The battery of a hire drone is plugged in and pulled out many times a day. Something must hold the XT30 socket to the frame so that its soldered leads never feel this. Allow 30 N along the plug's axis, both ways.

Take the plate's top as z = 0, with y along the plug. The socket lies on the plate and is 10.2 mm wide, 12 long and 5.2 high. Its two lengthwise edges at +x are cut off at 45°, 1.4 mm each way. Across its top runs a groove, 2.4 mm wide and 0.5 deep; put y = 0 at its middle, with the plug's end of the socket at y 9. Two 2.2 mm screws come up through the plate at x ±7.7 and reach 4.5 mm above it. The battery lies directly underneath, so nothing else may stick out below. We build 5,000 a year.

A saddle over the socket does the job with the two screws given. The groove is the only feature that can take a pull, so a rib under the saddle's roof fits into it with 0.05 mm of play at each side.

The rib is 9.2 mm long and enters the groove by 0.45 mm. The socket's cut edge leaves 8.5 mm of its length bearing, on average over that depth. At 30 N it bears with 30 / (8.5 × 0.45) = 7.8 MPa, low for glass-filled PA6. I choose that grade because the saddle mustn't stretch and let the rib lift out.

The walls are 1 mm thick and the roof 1.2, and the saddle is 5.6 mm long, less than half the socket, so the plug's end stays free. A boss of 4.7 mm on each side takes a screw in a pilot hole 5.6 mm deep. All hollows open downward, so the part is moulded without slides.

CAD program (CadQuery, mm):

```python
"""Socket clamp. A saddle over the power socket; its rib lies in the socket's grip and takes the push and pull of the plug."""

from math import radians, tan
import cadquery as cq

DRAFT, LONG_DRAFT = 1, 0.6
PILOT_D = 1.8
CLEAR_D = 2.4
BOSS_D = 4.5
SIDES = (1, -1)
XT30 = (10.2, 12, 5.2)
XT30_GRIP = (-3, 2.4, 0.5)
CLAMP_X = 7.7
CLAMP_L = 5.6
CLAMP_T = 1.2


def slope(angle):
    return tan(radians(angle))


def pilot(depth):
    """Pilot hole with its lead-in."""
    profile = [(0, -0.1), (CLEAR_D / 2, -0.1), (PILOT_D / 2, 0.4), (PILOT_D / 2 - depth * slope(LONG_DRAFT), depth), (0, depth)]
    return cq.Workplane("XZ").polyline(profile).close().revolve(360, (0, 0), (0, 1))


(width, _, height), (_, grip, depth) = XT30, XT30_GRIP

socket = cq.Workplane("XY").rect(width + 0.4, 2 * CLAMP_L).extrude(height, taper=DRAFT)
rib = (
    cq.Workplane(cq.Plane(origin=(0, 0, height), xDir=(1, 0, 0), normal=(0, 0, -1)))
    .rect(width - 1, grip - 0.1)
    .extrude(depth - 0.05, taper=3)
)

clamp = (
    cq.Workplane("XY")
    .rect(width + 2 * CLAMP_T, CLAMP_L)
    .extrude(height + CLAMP_T, taper=DRAFT)
    .pushPoints([(side * CLAMP_X, 0) for side in SIDES])
    .circle((BOSS_D + 0.2) / 2)
    .extrude(height + CLAMP_T, taper=DRAFT)
    .cut(socket)
    .union(rib)
)
for side in SIDES:
    clamp = clamp.cut(pilot(height + 0.4).translate((side * CLAMP_X, 0, 0)))

result = clamp
```
